Inside the foam fuselage of a survey drone, a cross-piece under the battery has to tie two upright side frames to the shell and pass the battery's load, 62 N in a pull-up, into the foam. Heights are from the belly plane: the frames are 3 mm thick with inner faces 76 mm apart, and each has a slot 3.2 mm wide, open below, that ends at 36 mm, level with the underside of the battery floor. At this station the fuselage's skin is 168 mm wide at 89 mm height and its lowest point is at 2 mm, with a recess for a pad that reaches up to 4 mm; a sensor lead must pass under the floor near the centreline, at 26 mm. One per aircraft, 1,500 a year.

A flat piece that slots onto flat frames is quickest to laser-cut, and 3 mm plywood glues well to both wood and foam.

I make it a U. The notch is 82.2 mm wide and starts at 36 mm, so the former goes up into the frames' slots from below and the battery floor rests on its web. The arms rise outside the frames to 84 mm and brace them sideways against the shell.

The outline is 152 mm wide, starts at 11 mm and has 49 mm corners that follow the belly. That leaves 7 mm of foam above the pad's recess. If this piece took the whole 62 N, its 152 × 3 mm of projected edge would press on the foam with 0.14 MPa. A narrower former would press harder.

A slot of 36 × 9 mm in the web passes the lead, and each arm has an upright window of 26 × 12 mm.

The model, in CadQuery:

```python
"""Front former, drawn flat: X runs across the fuselage from its centreline, Y up from the belly plane."""

import cadquery as cq

PLY = 3
PLAY = 0.2
STIFFENER_D = 4
FRAME_X = 38
FLOOR_Z = 36
FORMERS = {"front": (88, 76, 11, 49), "middle": (-158, 77, 9, 42), "rear": (-340, 72, 14, 39)}  # station along the fuselage, half width, underside, corner radius


def former_blank(y, half, low, r):
    return (
        cq.Workplane("XY")
        .center(0, low)
        .box(2 * half, 84 - low, PLY, centered=(True, False, False))
        .edges("|Z")
        .edges("<Y")
        .fillet(r)
    )


name = "front"
rods = ()

part = (
    former_blank(*FORMERS[name])
    .faces(">Z")
    .workplane(origin=(0, 0, 0))
    .pushPoints([(0, FLOOR_Z + 80 / 2)])
    .rect(2 * (FRAME_X + PLY) + PLAY, 80)
    .cutThruAll()
    .pushPoints([(0, 26)])
    .slot2D(36, 9)
    .cutThruAll()
    .pushPoints([(55, 62), (-55, 62)])
    .slot2D(26, 12, 90)
    .cutThruAll()
)
for centre in rods:
    part = part.pushPoints([centre]).circle(STIFFENER_D / 2 + PLAY).cutThruAll()

result = part
```
